A carriage that travels 1.4 m up and down a column tows a cable chain and steers a loose dust hose, and this part holds both out from the carriage's side cheek. Taking the cheek's outer face as datum, the chain's end bracket is centred 68 mm out and has two M5 screws 40 mm apart, side by side and level with the middle of the guide's height, and a ring-shaped hose guide, 124 mm across and 40 high, has its upright axis 223 mm out; the bracket's face and the guide's side touch the same upright plane, square to the cheek. Allow 100 N at the guide in any direction, in grinding dust, for 40 machines a year.

Both neighbours touch one plane, so a flat bar does the job: 243 x 40 x 8 mm, laser-cut from S235 and welded by its end to the cheek. It stands on edge. A vertical 100 N at 223 mm gives 22 N m, or 10 MPa on the 40 mm depth. The same pull sideways acts on the 8 mm thickness and gives 52 MPa, which is still modest for this steel.

The bar runs 20 mm past the guide's axis, so the weld can lie on both sides of the line where the ring touches. The two chain holes are tapped M5 in the plate, and the screws need no nuts behind it.

The part in FreeCAD (millimetres):

```python
"""Drag chain arm, drawn lying flat: y is up on the machine, and the bracket and the guide touch z = 0.

x is measured from the column's centre: the cheek's outer face is at x = -212, and the arm runs from it toward -x.
"""

import FreeCAD as App
import Part
from FreeCAD import Vector

LUG = 15
COLUMN_L = 350
SIDE_X = COLUMN_L / 2
RAIL_H = 20
MAST_AT = (-280, 89)
CHEEK_X = SIDE_X + RAIL_H + 2
HOSE_GUIDE_X = -435
DRAG_SCREWS = (22, 20)
FORK_T = 8

x = MAST_AT[0]
x0, x1 = HOSE_GUIDE_X - 20, -CHEEK_X - LUG

arm = Part.makeBox(x1 - x0, 40, FORK_T, Vector(x0, -20, 0))
holes = [Part.makeCylinder(5 / 2, FORK_T, Vector(hole_x, 0, 0)) for hole_x in (x - DRAG_SCREWS[1], x + DRAG_SCREWS[1])]

result = arm.cut(holes)
Part.show(result)
```
